Three of these link a clutch's armature to its pulley: they carry the torque, let the armature move along the axis, and bring it back. Take the armature's upper face as datum. One end is riveted on that face; the other goes under the pulley's floor, 3.7 mm higher at rest, with its rivet 52.5 mm away in plan. The rivets are 5 mm thick, and their heads on the spring about 8 mm across. When the clutch engages, the armature moves 0.5 mm away from the pulley. At 80 N m each link is pulled lengthwise with 1,050 N; braking pushes it with about 50 N. The return needs only a few newtons. Grass dust, damp and 60 °C air surround it. 180,000 a year.

A link that is stiff lengthwise and soft across it is a flat leaf. I stamp it from spring steel strip, 13 mm wide and 0.76 thick, and blacken it.

The pull is worst beside the 5.2 mm hole: 1,050 / (7.8 x 0.76) = 177 MPa. Between the rivet heads about 44 mm is free to bend. There the 0.5 mm stroke adds 3 x 206,000 x 0.76 x 0.5 / 44² = 121 MPa and takes about 7 N. A thicker strip would ease the pull, but its stiffness grows with the cube of the thickness.

Both ends are flat for nearly 6 mm either side of the hole, so the rivets clamp them square. Between them the leaf rises 2.79 mm, with gentle bends of 8 mm inner radius. The holes keep 3.4 mm from the ends, and the corners are rounded by 2 mm.

That rise is 0.15 mm less than the leaf spans at rest, which is 2.94 mm, the gap less its own thickness. Formed to the full 2.94 mm, its pull would fade to nothing as the armature comes home, where a few newtons are needed. With the lower rise each leaf still pulls with 7 x 0.15 / 0.5 = 2 N at rest; at full stroke it is bent by 0.65 mm, which takes about 9 N and raises the 121 MPa to 158 MPa.

CAD program (build123d, mm):

```python
"""Leaf spring. From the armature's rivet at the origin to the pulley's rivet."""

from math import cos, dist, radians, sin
from build123d import *

ROTOR_Z, GAP = 42.5, 0.5  # friction face, and the armature's stroke
ARMATURE_T = 3.3
ARMATURE_Z = ROTOR_Z + GAP
ARMATURE_TOP = ARMATURE_Z + ARMATURE_T
SPRINGS, SPRING_ANGLE, SPRING_SPAN = 3, 208, 92  # in tension when the engine turns anticlockwise, seen from the pulley
ARMATURE_RIVET_R = 37.5
PULLEY_RIVET_R = 35.5
SPRING_W, SPRING_T, SPRING_END, SPRING_CORNER = 13, 0.76, 6, 2
SPRING_PAD = 6
SPRING_BEND_R = 8
SPRING_PRELOAD = 0.15  # formed lower than it spans at rest, so that it still pulls the armature home
RIVET_HOLE = 5.2
PULLEY_Z = 50


def polar(r, angle):
    return r * cos(radians(angle)), r * sin(radians(angle))


ARMATURE_RIVETS = [polar(ARMATURE_RIVET_R, SPRING_ANGLE + i * 360 / SPRINGS) for i in range(SPRINGS)]
PULLEY_RIVETS = [polar(PULLEY_RIVET_R, SPRING_ANGLE - SPRING_SPAN + i * 360 / SPRINGS) for i in range(SPRINGS)]
SPRING_L, SPRING_RISE = dist(ARMATURE_RIVETS[0], PULLEY_RIVETS[0]), PULLEY_Z - SPRING_T - ARMATURE_TOP - SPRING_PRELOAD


def section(corners, radii, thickness):
    """The cut through a bent sheet, in the XZ plane."""
    with BuildSketch(Plane.XZ) as cut:
        with BuildLine():
            FilletPolyline(corners, radius=radii)
            offset(amount=thickness, side=Side.LEFT)
        make_face()
    return cut.sketch


corners = [(-SPRING_END, 0), (SPRING_PAD, 0), (SPRING_L - SPRING_PAD, SPRING_RISE), (SPRING_L + SPRING_END, SPRING_RISE)]
with BuildPart() as spring:
    extrude(section(corners, [SPRING_BEND_R + SPRING_T, SPRING_BEND_R], SPRING_T), SPRING_W / 2, both=True)
    ends = spring.edges().filter_by(Axis.Z).group_by(Axis.X)
    fillet(ends[0] + ends[-1], SPRING_CORNER)
    with Locations((0, 0), (SPRING_L, 0)):
        Hole(RIVET_HOLE / 2)

result = spring.part
```
